- Swings a track's frame about a robot's pivot and lets it slide to tension the belt. 40 a year.
- Datum: pivot axis, hull's middle plane. x toward the track's tip, y down, z outward.
- Pivot flange: face z 141, pilot 55.97; M6 threads every 60° from +x on radius 35; 6 mm dowels at (0, ±35), placed within 0.02.
- Frame's tongue: 21.94 wide, z 158 to 178, centred on y 40. Its end moves from x 124 to 149; a jack screw pushes against this part at x 124.
- Outer cheek: seat z 187, M6 at (111.5, 40 ±10).
- Clamp plate above z 195: M4 at x 128, 145, 162, y 40 ±15.5; its pad enters over the tongue.
- Sprocket: radius 98.6, z 155 to 181. Idler: radius 68, centre y 132, x 90 to 115.
- Load: 200 N m at the pivot, 440 N at the tip (445, 86).
- Mud, stones.

The arm has to pass beside the sprocket and then reach across to the track's middle. I mill both shapes from one piece of 7075: an 8 mm cheek at the pivot, and a block from x 102 to 168. A bolted joint between them would have to carry most of the bending. The cheek is narrowest near x 58, about 38 mm across: 440 N × 390 mm / 1,925 mm³ = 89 MPa, far below this alloy's yield.

The block spans y 20 to 60. It clears the sprocket by about 5 mm and the idler by 4.

A channel 22 wide guides the tongue with 0.06 mm of play. It is open toward the tip and closed at x 124, where the jack screw bears. Its walls are 9 mm thick, with the M4 threads in their middle.

At the pivot a 56 mm bore centres the arm. Two 6.03 mm holes slide over the dowels, which carry the torque, and six M6 screws clamp it.

The model, in OpenSCAD:

```openscad
// Arm b.

$fn = 96;
eps = 0.01;

TRACK_V = 168;
PITCH = [[3, 0.5], [4, 0.7], [5, 0.8], [6, 1], [8, 1.25]];
CLEAR = [[3, 3.4], [4, 4.5], [5, 5.5], [6, 6.6], [8, 9]];
TAP_DRILL = [[3, 2.5], [4, 3.3], [5, 4.2], [6, 5], [8, 6.8]];
// added to the dowels' holes, so that the arm slides over them; chamfer
SLIP = 0.03;
LEAD_IN = 0.5;

function ring_of(radius, count, start = 0) =
    [for (k = [0 : count - 1]) let (t = start + 360 * k / count) radius * [cos(t), sin(t)]];

function grid(xs, ys) = [for (x = xs, y = ys) [x, y]];

function both(size, about = 0) = [about - size, about + size];

ARM_V = 141;
CHEEK_T = 8;
PILOT_D = 56;
ARM_SCREWS = ring_of(35, 6);
ARM_DOWELS = ring_of(35, 2, 90);
ARM_DOWEL_HOLE = 6 + SLIP;
CHEEK_V = 2 * TRACK_V - ARM_V - CHEEK_T;  // the outer cheek
FRAME_HALF = 10;
SLIDE_B = -40;
BLOCK_HALF = 20;
BLOCK_A = 102;
STEP_A = 121;
BLOCK_END = 168;
ARM_R = 46;  // the lower idler runs 4 clear of the block
ARM_FILLET = 16;
ARM_SLOT = [26, 6, 2];
ARM_SLOT_A = 114;
CHANNEL_A = 124;
CHANNEL_L = 60;
CHANNEL_W = 22;
CORNER_R = 4.5;
ARM_THREAD = 14;
CHEEK_SCREWS = grid([111.5], both(10, SLIDE_B));
CLAMP_SCREWS = grid([128, 145, 162], both(15.5, SLIDE_B));

// Holes that go down from the face at z.
module holes(z, points, d, depth) {
    for (p = points)
        translate([p[0], p[1], z - depth])
            cylinder(d = d, h = depth + eps);
}

// Blind threads, drilled three pitches deeper.
module tapped(z, points, m, depth) {
    holes(z, points, m, depth);
    holes(z, points, lookup(m, TAP_DRILL), depth + 3 * lookup(m, PITCH));
}

// A bore that goes up from the face at z, with a 45 degree lead-in.
module seat(z, d, depth) {
    translate([0, 0, z - eps]) {
        cylinder(d = d, h = depth + 2 * eps, $fn = 192);
        cylinder(r1 = d / 2 + LEAD_IN + eps, r2 = d / 2, h = LEAD_IN + eps, $fn = 192);
    }
}

module block(xs, ys, zs) {
    translate([xs[0], ys[0], zs[0]])
        cube([xs[1] - xs[0], ys[1] - ys[0], zs[1] - zs[0]]);
}

module cheek_outline(end) {
    bottom = SLIDE_B - BLOCK_HALF;
    top = SLIDE_B + BLOCK_HALF;
    // only the corners between the disc and the neck are filleted
    offset(r = -ARM_FILLET) offset(delta = ARM_FILLET) {
        circle(ARM_R, $fn = 192);
        polygon([[0, -30], [BLOCK_A - 20, bottom + 4], [BLOCK_A, bottom], [BLOCK_A, top], [0, 5]]);
    }
    translate([BLOCK_A, bottom])
        square([end - BLOCK_A, top - bottom]);
}

// Inner cheek and slide block in one; the frame's tongue lies in its channel.
module make_arm_a() {
    top = CHEEK_V + CHEEK_T;
    difference() {
        union() {
            translate([0, 0, ARM_V])
                linear_extrude(CHEEK_T)
                    cheek_outline(BLOCK_END);
            block([BLOCK_A, BLOCK_END], both(BLOCK_HALF, SLIDE_B), [ARM_V, CHEEK_V]);
            block([STEP_A, BLOCK_END], both(BLOCK_HALF, SLIDE_B), [ARM_V, top]);
        }
        translate([CHANNEL_A, SLIDE_B - CHANNEL_W / 2, TRACK_V - FRAME_HALF])
            linear_extrude(top)
                offset(r = CORNER_R) offset(delta = -CORNER_R)
                    square([CHANNEL_L, CHANNEL_W]);
        translate([ARM_SLOT_A, SLIDE_B, ARM_V - eps])
            linear_extrude(ARM_SLOT[2] + eps)
                hull()
                    for (y = both((ARM_SLOT[0] - ARM_SLOT[1]) / 2))
                        translate([0, y])
                            circle(d = ARM_SLOT[1]);
        seat(ARM_V, PILOT_D, CHEEK_T);
        holes(ARM_V + CHEEK_T, ARM_SCREWS, lookup(6, CLEAR), CHEEK_T + eps);
        holes(ARM_V + CHEEK_T, ARM_DOWELS, ARM_DOWEL_HOLE, CHEEK_T + eps);
        tapped(CHEEK_V, CHEEK_SCREWS, 6, ARM_THREAD);
        tapped(top, CLAMP_SCREWS, 4, ARM_THREAD);
    }
}

mirror([0, 1, 0])
    make_arm_a();
```
